- Joins piston and rod eye in the cylinder that swings a sheet folder's folding beam. Stroke 369.
- Distances from the base pin, cylinder closed: the piston's upper face is at 132.1, the gland's outer face at 571.8, the eye's seat at 601.1 and the crank pin at 681.1.
- Piston: 50 long, with a 32 mm seat 18 deep that holds an O-ring, then an M30 x 2 thread.
- Eye: M36 x 2 thread, 41 deep.
- The gland has a guide ring, seal and wiper for a 45 mm rod.
- 170 bar on the 80 mm bore pushes with 85 kN; on the return it pulls with 58 kN. Fully out, the pins stand 1,050 apart.
- It must be possible to hold the rod with a spanner while the eye is tightened.
- Scale and dust settle on whatever stands outside. 120 a year.

A long rod under thrust can buckle, so I check that first. Treating the whole 1,050 mm as 45 mm rod gives π² × 210,000 × 201,000 / 1050² = 378 kN, over four times the 85 kN.

The rod is C45, turned and chromed, because scale would soon score bare steel and the rod would then cut its seal.

Between its shoulders it is 469 long, which is what piston and eye leave. Both seat against a shoulder, so thrust doesn't rest on the threads alone. The pull does: at the relief behind the M30 thread, 27 mm across, it makes 58,000 / 573 = 101 MPa.

The inner end has a 31.94 mm spigot for the O-ring and stops 1 short of the piston's face, so the piston always meets the end stop first. The outer thread is 38 long and can't bottom in the eye.

Two flats, 41 across, take the spanner. They begin 7 mm outside the closed gland, so they never reach the seal at work. At assembly they do, as drawn: the shoulder at the piston is sharp, so the gland has to slide on over the flats, and their edges can cut the seal. That shoulder must get the same lead-in as the eye's end, 1.5 deep and 4 long. Then the gland goes on from there, before the piston, and never crosses the flats. The piston still has as wide a seat as the eye.

The model, in CadQuery:

```python
"""Folding rod. z = 0 is its shoulder against the piston, 132.1 from the base pin with the cylinder closed; z runs toward the eye."""

import cadquery as cq

ENDS = (-1, 1)
RUN = 0.06  # running clearance, off the shaft
ROD = 45
RELIEF = (4, 1.5)
PISTON_L = 50
PISTON_THREAD = 30
PISTON_SEAT = (32, 18)
ROD_THREAD, ROD_FLATS = 36, (41, 6, 22)  # ISO 4395; across, and from the shoulder
FOLD_ROD = 469
FOLD_THREAD = 38


def groove(radius, root, z, width):
    """Corners of a square groove in a turned face, upward from z."""
    return [(radius, z), (root, z), (root, z + width), (radius, z + width)]


length = FOLD_ROD
thread = FOLD_THREAD

inner, seat, outer, r = PISTON_THREAD / 2, (PISTON_SEAT[0] - RUN) / 2, ROD_THREAD / 2, (ROD - RUN) / 2
foot, step, top, (run, deep) = 1 - PISTON_L, 1 - PISTON_SEAT[1], length + thread, RELIEF

rod = (
    cq.Workplane("XZ")
    .polyline([
        (0, foot), (inner - deep, foot), (inner, foot + deep),
        *groove(inner, inner - deep, step - run, run)[:3],
        (seat - 1, step), (seat, step + 3), (seat, 0),
        (r, 0), (r, length - 4), (r - 1.5, length),
        *groove(outer, outer - deep, length, run)[1:],
        (outer, top - deep), (outer - deep, top), (0, top),
    ])
    .close()
    .revolve(360, (0, 0), (0, 1))
)

flats = (
    cq.Workplane("XY", origin=(0, 0, length - ROD_FLATS[2]))
    .pushPoints([(e * (ROD_FLATS[0] + ROD) / 2, 0) for e in ENDS])
    .rect(ROD, 2 * ROD)
    .extrude(ROD_FLATS[2] - ROD_FLATS[1])
)

result = rod.cut(flats)
```
